- Job: carry the outer end of a knee's axle hub on top of the shank, and stop the knee when it is straight.
- Datum: knee axis; x ahead, z up, y outward from the leg's middle.
- Hub: seat 12.04 mm on the axis; its shoulder is turned to suit.
- Shank ring: top face at z = −66, 28 mm high, inner wall at y = 31, flat from x = −35 to −12, with 3.4 mm holes at x = −20, z = −75 and −85. Its top face can support the part at x = 1 to 8 and −55 to −43.
- Thigh: underside at z = 16 over x = 5 to 13 when straight; rear ledges at z = 35.5 over x = −55 to −43. The knee bends 50°, this part's rear rising.
- A sensor lead crosses at (−13, −60) in a grommet for a 3 mm hole.
- Keep y below 27 free.
- Load: 455 N at the hub; half of 2.5 N m at the stop.
- Indoors; 2 a year.

The part lies in one plane, so I cut it by laser from 3.42 mm 6061-T6 plate and ream the hub's hole to 12 mm for a press fit. The hub loads that hole with 455/(12 × 3.42) = 11 MPa.

A tongue 14 mm wide reaches 28 mm down the ring's wall and takes two M3 screws in its own threads. The shoulder above it runs from x = −61 to 16, so it rests on the ring both in front and behind and cannot tilt.

Round the axis is an ear of 16 mm radius. Ahead of the axis it is squared up into a nose at z = 16, flat to x = 11, which meets most of the thigh's underside there.

The rear top corner is rounded to 8 mm. With the knee bent 50° it rises to z = 34.5, 1 mm under the thigh's ledges. A square corner would reach 37.7 and strike them.

The part in FreeCAD (millimetres):

```python
"""Cheek, drawn flat about the knee axis: y here is the brief's z, and z here runs through the plate, which stands at the brief's y = 27.58 to 31."""

import math
import FreeCAD as App
import Part
from FreeCAD import Vector

PLATE = 3.42
RING_H = 28
RING_X = -20
PLATE_SCREWS = (9, 19)
KNEE_RISE = 16
CHEEK_DROP = 66
EAR_R = 16
CHEEK_BACK, CHEEK_TOP, CHEEK_CORNER, CHEEK_NOSE_R = -61, -14, 8, 5  # the nose meets the thigh's underside when the leg is straight
TONGUE_W, PLATE_CORNER = 14, 2
HUB_SEAT_D = 12
LEAD_HOLE_D, CHEEK_LEAD_HOLE = 3, (-13, -60)


def tangent(point, radius, sense):
    """Where a line from the point touches a circle about the origin; sense 1 is anticlockwise from the point."""
    angle = math.atan2(point[1], point[0]) + sense * math.acos(radius / math.hypot(*point))
    return radius * math.cos(angle), radius * math.sin(angle)


def corners(shape, points):
    """The plate's upright edges at these points."""
    middles = [Vector(x, y, PLATE / 2) for x, y in points]
    return [e for e in shape.Edges if any(e.CenterOfMass.distanceToPoint(m) < 1e-3 for m in middles)]


def tongue(ring_face):
    """Corners of the tongue that reaches into a ring from its face, front to back."""
    tip = ring_face + math.copysign(RING_H, ring_face)
    return [(RING_X + TONGUE_W / 2, ring_face), (RING_X + TONGUE_W / 2, tip), (RING_X - TONGUE_W / 2, tip), (RING_X - TONGUE_W / 2, ring_face)]


def tongue_holes(ring_face):
    return [(RING_X, ring_face + math.copysign(z, ring_face)) for z in PLATE_SCREWS]


def cheek_plan(ring_face, back):
    """A plate with a round ear about the joint axis, a shoulder on the ring's face and a tongue; back: its rear corners."""
    touch = tangent(back[-1], EAR_R, -1)
    points = [(0, EAR_R), (EAR_R, KNEE_RISE), (EAR_R, ring_face), *tongue(ring_face), *back, touch]
    outline = [Vector(x, y, 0) for x, y in points]
    start, end = outline[-1], outline[0]
    middle = (start + end) * (EAR_R / (start + end).Length)
    ear = Part.Arc(start, middle, end).toShape()
    return Part.Face(Part.Wire(Part.makePolygon(outline).Edges + [ear]))


HUB_SEATS = [(0, 0)]
ring_face = -CHEEK_DROP
back = [(CHEEK_BACK, -CHEEK_DROP), (CHEEK_BACK, CHEEK_TOP), (CHEEK_TOP - EAR_R * math.sqrt(2), CHEEK_TOP)]
holes = [(HUB_SEAT_D, x, y) for x, y in HUB_SEATS]
holes += [(3, x, y) for x, y in tongue_holes(ring_face)]
holes += [(LEAD_HOLE_D, *CHEEK_LEAD_HOLE)]

plate = cheek_plan(ring_face, back).extrude(Vector(0, 0, PLATE))
plate = plate.makeFillet(PLATE_CORNER, corners(plate, tongue(ring_face)))
plate = plate.makeFillet(CHEEK_CORNER, corners(plate, back[1:]))
plate = plate.makeFillet(CHEEK_NOSE_R, corners(plate, [(EAR_R, KNEE_RISE)]))
plate = plate.cut([Part.makeCylinder(diameter / 2, PLATE + 2, Vector(x, y, -1)) for diameter, x, y in holes])

result = plate
Part.show(result)
```
